A magnet platter ends in one pole on each side; we make 1200 a year. The pole leads flux from a single magnet into a steel strip under it. Z = 0 is the sole, Y runs along the pole, and X points away from the platter's centre, from the pole's mid-plane.

The magnet, 40 long, has its face at X = -2.1 and spans Z = 1.05 to 8.05; it must not fall out below. A carrier above has a 4.2 mm groove with its roof at Z = 8.9, and M2.5 screws at Y = ±11.5 down to Z = 4.8. The strip's head is 5.2 wide.

With the platter raised, a frame surrounds the pole from Z = 4 up. Its wall is at X = 2.55 as far as |Y| = 13.6, then slopes in to X = -0.3 at |Y| = 20.8, because housing bolts stand behind it. Below Z = 4 the frame has only two skirts, which pass the pole's ends at |Y| = 20.7. The pole is pulled off with up to 197 N.

The magnet wants steel along its full 40 mm, but the frame closes in toward the ends. The pole therefore keeps a straight inner face and tapers on the outside only: 4.1 mm thick over the middle 27 mm, then down to 1.5 at the ends. Flux there comes from one magnet only, so less steel will do.

The foot, 1 mm high, need not taper, because it stays below the frame's sloping wall even when raised. It is 40.6 mm long, which leaves 0.4 mm to the skirt at each end, and has a 0.55 mm lip on the inner side, which holds the magnet. On the outer side there's nothing to hold, so it is flush.

I mill it from mild steel bar, grind it and plate it with nickel. The height of 8.9 mm fits the carrier's groove. Two M2.5 threads, 4.9 deep, sit in the full-thickness part and give the screws 3.8 mm of hold.

The model, in build123d:

```python
"""Outer pole."""

import math
from build123d import *

LEAD_IN = 0.3  # chamfer at the mouths of holes and on pilots
PLAY = 0.1  # across a pilot or a bonded seat
PITCH = {2.5: 0.45, 4: 0.7, 5: 0.8, 6: 1, 8: 1.25}
TAP_RUNOUT = 1.7  # pitches of drilled hole under a thread
POLE_PITCH = 7.7
STRIP_HEAD_W = 5.2
SMALL_D = 2.5
MAGNET_T, MAGNET_H = 3.5, 7
LONG_L = 40
POLE_T, POLE_R = POLE_PITCH - MAGNET_T - PLAY, 0.5
FOOT_W, FOOT_L, FOOT_H = STRIP_HEAD_W, 40.6, 1
OUTER_FLAT_L, OUTER_END_T = 27, 1.5  # the outer poles taper, to pass the tie bolts
CARRIER_Z = FOOT_H + MAGNET_H + PLAY
POLE_SEAT_H = 0.8
POLE_H = CARRIER_Z + POLE_SEAT_H
POLE_SCREW_Y = 11.5
POLE_THREAD_L = 4.9
DOWN = (Align.CENTER, Align.CENTER, Align.MAX)


def mirrored_y(points):
    return [(x, -y) for x, y in points]


def tap_drill(d):
    return round(d - PITCH[d] + 0.01, 1)


def tap_drill_depth(d, depth):
    return depth + TAP_RUNOUT * PITCH[d]


def bore(d, depth, mouth=None, angle=90):
    """A hole down from the current places, with a chamfered mouth of that diameter."""
    Cylinder(d / 2, depth, align=DOWN, mode=Mode.SUBTRACT)
    if mouth:
        Cone(d / 2, mouth / 2, (mouth - d) / 2 / math.tan(math.radians(angle / 2)), align=DOWN, mode=Mode.SUBTRACT)


def tapped_hole(d, depth, drilled=None):
    bore(d, depth, d + 2 * LEAD_IN)
    bore(tap_drill(d), drilled or tap_drill_depth(d, depth))


def foot_section(outer=False):
    """An outer pole's foot has a lip on its inner side only."""
    width = (FOOT_W + POLE_T) / 2 if outer else FOOT_W
    with BuildSketch() as section, Locations(((width - FOOT_W) / 2, 0)):
        RectangleRounded(width, FOOT_L, POLE_R)
    return section.sketch


def outer_pole_section():
    half = [(POLE_T / 2, OUTER_FLAT_L / 2), (OUTER_END_T - POLE_T / 2, LONG_L / 2), (-POLE_T / 2, LONG_L / 2)]
    with BuildSketch() as section:
        Polygon(*half, *mirrored_y(half[::-1]), align=None)
        fillet(section.vertices(), POLE_R)
    return section.sketch


def pole_threads():
    with Locations((0, POLE_SCREW_Y, POLE_H), (0, -POLE_SCREW_Y, POLE_H)):
        tapped_hole(SMALL_D, POLE_THREAD_L)


with BuildPart() as pole:
    extrude(foot_section(outer=True), FOOT_H)
    extrude(outer_pole_section(), POLE_H)
    pole_threads()

result = pole.part
```
